- The outer segment of a robot hand's thumb. It is fixed to the case of the small servo that swings it.
- Datum: the servo's hinge axis; lengths run outward from it.
- Servo case: 9 mm wide along the hinge, 12 mm thick, and 28 mm long from the hinge to its tail.
- The case is held in a fork whose prongs stand 12.4 mm apart, with round ends of 5 mm radius about the hinge. The servo's lead enters 4 mm out.
- Swing: 60° in all.
- The thumb should reach about 60 mm and meet the fingers on the palm's side.
- Two rubber pads, each 8 x 13 mm, are bonded to its gripping side.
- Load: 0.5 N m at the hinge, or about 8 N at the tip; knocks in use.
- Needed: 40 a year.

Since the servo's own case can be the bone, the thumb is a sleeve that is bonded over it. No screws are needed in a segment only 12 mm wide.

The pocket leaves 0.05 mm all round for glue. Printed ABS strays by more than that, 0.1 to 0.2 mm, so a tight pocket is filed until the case slides in to its floor. Outside, the sleeve measures 12 × 15 mm, so the walls are 1.45 mm and the fork's prongs keep 0.2 mm on each side. It starts 6.5 mm from the hinge, which clears the prongs' round ends and the servo's lead.

Beyond the servo the thumb is solid and bends 8 mm toward the palm, out to 62.5 mm. Its edges are rounded by 2 mm, which leaves a flat 8 mm wide, just enough for the pads.

At the mouth, 8 N on the tip bends the sleeve with under 2 MPa. ABS printed solid in fine layers bears that easily, has some give for knocks, and needs no mould.

CAD program (CadQuery, mm):

```python
"""Thumb. A sleeve over its servo, in the servo's coordinates."""

import math
import cadquery as cq

UP = (True, True, False)


def on_eye(eye, angle):
    """The point of a circle (u, v, radius) at an angle."""
    u, v, radius = eye
    return u + radius * math.cos(math.radians(angle)), v + radius * math.sin(math.radians(angle))


DIGIT_SERVO = (9, 12, 28)  # across, thick, from its shaft to its tail
THUMB_TIP = ((0, 27, 7.5), (-8, 59, 3.5))

# The outline of (y, z): a straight sleeve, then a taper that leans back to the tip
knuckle, tip = THUMB_TIP
(y0, z0, r0), (y1, z1, r1) = THUMB_TIP
way = math.degrees(math.atan2(z1 - z0, y1 - y0))
off = math.degrees(math.acos((r0 - r1) / math.hypot(y1 - y0, z1 - z0)))
front, back = way - off, way + off
crease = z0 - r0 * math.tan(math.radians((back - 180) / 2))  # where the two backs meet

thumb = (
    cq.Workplane("YZ", origin=(-6, 0, 0))
    .moveTo(-r0, 4)
    .threePointArc((0, 4 - r0), (r0, 4))
    .lineTo(r0, z0)
    .threePointArc(on_eye(knuckle, front / 2), on_eye(knuckle, front))
    .lineTo(*on_eye(tip, front))
    .threePointArc(on_eye(tip, way), on_eye(tip, back))
    .lineTo(-r0, crease)
    .close()
    .extrude(12)
    .faces("|X")
    .edges()
    .fillet(2)
)
thumb = thumb.cut(cq.Workplane("XY", origin=(0, 0, -9)).box(18, 18, 15.5, centered=UP))

across, thick, length = DIGIT_SERVO
servo_pocket = cq.Workplane("XY", origin=(0, 0, -thick / 2 - 0.2)).box(
    across + 0.1, thick + 0.1, length + thick / 2 + 0.2, centered=UP
)

result = thumb.cut(servo_pocket)
```
